We need the piece that joins each upright of a home treadmill to its base. The base is a steel tube, 20 mm wide and 40 high, lying fore and aft. The upright is a steel tube, 50 mm fore and aft and 25 across, standing centred above it and permanently fixed to your part.

Two M8 carriage bolts with square necks pass sideways through the base, 20 mm below its top face and 20.5 mm either side of the upright's middle. One fitter tightens the nuts with one spanner, so the bolts must not turn.

Loads on one joint: 1.4 kN down, and 168 N m fore and aft from a push on the handrail. Indoor use, some sweat. Quantity: 40,000 a year.

The joint must drop over the base, stop the bolts turning and resist a fore-and-aft moment. A U of 2.5 mm DC01 sheet does all three. It is stamped and formed, then welded to the upright and powder coated with it.

Inside it is 20.4 mm wide, so it slides over the 20 mm tube with little play. The web rests on the tube's top and takes the 1.4 kN directly, without loading the bolts.

The bolts are 41 mm apart, so 168 N m puts 4.1 kN on each. Shared by two cheeks, that is 2,050 / (8 x 2.5) = 103 MPa of bearing pressure. The holes are 8.5 mm squares, which hold the bolts' necks.

The web is 62 mm long, leaving a 6 mm ledge before and behind the upright for the weld. The cheeks reach 35.5 mm down the tube, short of its lower face.

The model, in CadQuery:

```python
"""Saddle, drawn upside down: Z points down from the web's upper face, under the middle of the upright."""

import cadquery as cq

SIDES = (-1, 1)
BASE_H = 40
PAD_H = 15
BASE_Z = PAD_H + BASE_H / 2
SADDLE_L, SADDLE_W, SADDLE_H, SADDLE_T, SADDLE_BOLT = 62, 25.4, 38, 2.5, 20.5
SADDLE_TOP = PAD_H + BASE_H + SADDLE_T


def channel(length, width, height, t):
    """Sheet bent to a U, with an inner radius of t: the web lies on Z = 0."""
    inside = (
        cq.Workplane("XY", origin=(0, 0, t))
        .box(length, width - 2 * t, height, centered=(True, True, False))
        .edges("|X and <Z")
        .fillet(t)
    )
    return (
        cq.Workplane("XY")
        .box(length, width, height, centered=(True, True, False))
        .edges("|X and <Z")
        .fillet(2 * t)
        .cut(inside)
    )


# for the square neck of an M8 carriage bolt
bolt_holes = (
    cq.Workplane("XZ")
    .pushPoints([(k * SADDLE_BOLT, SADDLE_TOP - BASE_Z) for k in SIDES])
    .rect(8.5, 8.5)
    .extrude(SADDLE_W, both=True)
    .edges("|Y")
    .fillet(1.25)
)

result = (
    channel(SADDLE_L, SADDLE_W, SADDLE_H, SADDLE_T)
    .edges("|Y and >Z")
    .fillet(3)
    .cut(bolt_holes)
)
```
